The hydraulic cylinder of a die casting clamp needs a gland that guides and seals its rod. Oil is at 80 bar, the rod measures 31.94 mm, and it moves 140 mm at 250 mm/s. Depths are from the barrel's open end.

The barrel's bore is 55 mm. Its side port is at 39 mm and opens into a recess of 59 mm diameter, whose ramp begins at 24 mm. Oil from the port must reach the piston, which stops against the gland at 44 mm and may push with its full 19 kN.

The barrel is bolted to a platen with a recess 70 mm across and 8 mm deep, and a 36 mm hole for the rod. Nothing else is there to hold the gland.

Use our stock seals: rod seal 32 x 40 x 6, wiper 32 x 40 x 4, and an O-ring of 47.5 mm bore and 4 mm cord for the barrel. One per machine, 100 a year.

The rod slides in the gland, so I turn the whole piece from CuSn12 bronze tube and need no separate bush. A rim, 69.94 mm across and 8 mm thick, fills the platen's recess and is trapped there by the barrel. Oil and piston both push it against the platen. The piston loads its end most: 19,000 N / 822 mm² = 23 MPa.

The rod seal sits 4 mm inside the barrel, with the wiper outside it. Behind the seal 30 mm of the 32 mm bore guide the rod, on the oil side, where it stays wet.

The body fits the barrel at 54.94 mm. Its O-ring groove lies between 15.5 and 20.5 mm, on full bore before the ramp begins. It is 3.4 mm deep, which squeezes the 4 mm cord by 15%.

From 26 mm on, the body tapers to a nose of 47 mm. That leaves a 6 mm gap to the port's recess, so oil flows round the nose to the piston. The nose ends at 44 mm as the piston's stop.

The model, in build123d:

```python
"""Clamp gland."""

from build123d import *

def about(middle, size):
    return (middle - size / 2, middle + size / 2)


RUN = 0.06
CLAMP_BORE = 55
ROD_D = 32
GLAND_L = 44
GLAND_RIM = (70, 8)
ROD_SEAL_D, ROD_SEAL_H, ROD_WIPER_H, CLAMP_SEAL_Z, GLAND_SEAL_Z = 40, 6, 4, 4, 18
SEAL_DEPTH = 3.4
SEAL_W = 5
ADD = Mode.ADD
CUT = Mode.SUBTRACT
ALONG = {"x": (1, 0, 0), "y": (0, 1, 0), "z": (0, 0, 1)}
MIDDLE = [(0, 0)]


def across(axis, at):
    return {"x": Plane.YZ.offset(at), "y": Plane.XZ.offset(-at), "z": Plane.XY.offset(at)}[axis]


def outline(corners):
    """A closed outline; a third number at a corner is its radius."""
    with BuildSketch() as sketch:
        turning = sum(a[0] * b[1] - b[0] * a[1] for a, b in zip(corners, [*corners[1:], corners[0]]))
        Polygon(*[c[:2] for c in (corners if turning > 0 else corners[::-1])], align=None)
        for c in corners:
            if len(c) > 2:
                fillet(sketch.vertices().sort_by_distance((*c[:2], 0))[0], c[2])
    return sketch.sketch


def oblong(a, b, r=0):
    return outline([(*c, r) if r else c for c in ((a[0], b[0]), (a[1], b[0]), (a[1], b[1]), (a[0], b[1]))])


def prism(axis, sketch, span, mode=ADD, frame=Location()):
    extrude(frame * (across(axis, min(span)) * sketch), max(span) - min(span), dir=(frame * Pos(ALONG[axis])).position - frame.position, mode=mode)


def boss(axis, d, span, places=MIDDLE, mode=ADD, frame=Location()):
    with BuildSketch() as sketch:
        with Locations(*places):
            Circle(d / 2)
    prism(axis, sketch.sketch, span, mode, frame)


def drill(axis, d, span, places=MIDDLE, frame=Location()):
    boss(axis, d, span, places, CUT, frame)


def turned(profile, mode=ADD, frame=Location()):
    """A profile of (radius, z) revolved about the frame's z axis."""
    revolve(frame * (Plane.XZ * outline(profile)), Axis(frame), mode=mode)


def groove(outer, root, span, corner=0):
    """Round the z axis."""
    revolve(Plane.XZ * oblong((root / 2, outer / 2 + 2), span, corner), Axis.Z, mode=CUT)


r, rim, back = (CLAMP_BORE - RUN) / 2, (GLAND_RIM[0] - RUN) / 2, -GLAND_RIM[1]
with BuildPart() as part:
    turned([(ROD_D / 2, back), (rim - 0.5, back), (rim, back + 0.5), (rim, 0), (r, 0), (r, 26), (r - 4, 34), (r - 4, GLAND_L), (ROD_D / 2 + 1, GLAND_L), (ROD_D / 2, GLAND_L - 3)])
    drill("z", ROD_SEAL_D, (back + 3, back + 3 + ROD_WIPER_H + 0.5))
    drill("z", ROD_SEAL_D, (CLAMP_SEAL_Z, CLAMP_SEAL_Z + ROD_SEAL_H + 0.5))
    groove(CLAMP_BORE, CLAMP_BORE - 2 * SEAL_DEPTH, about(GLAND_SEAL_Z, SEAL_W))

result = part.part
```
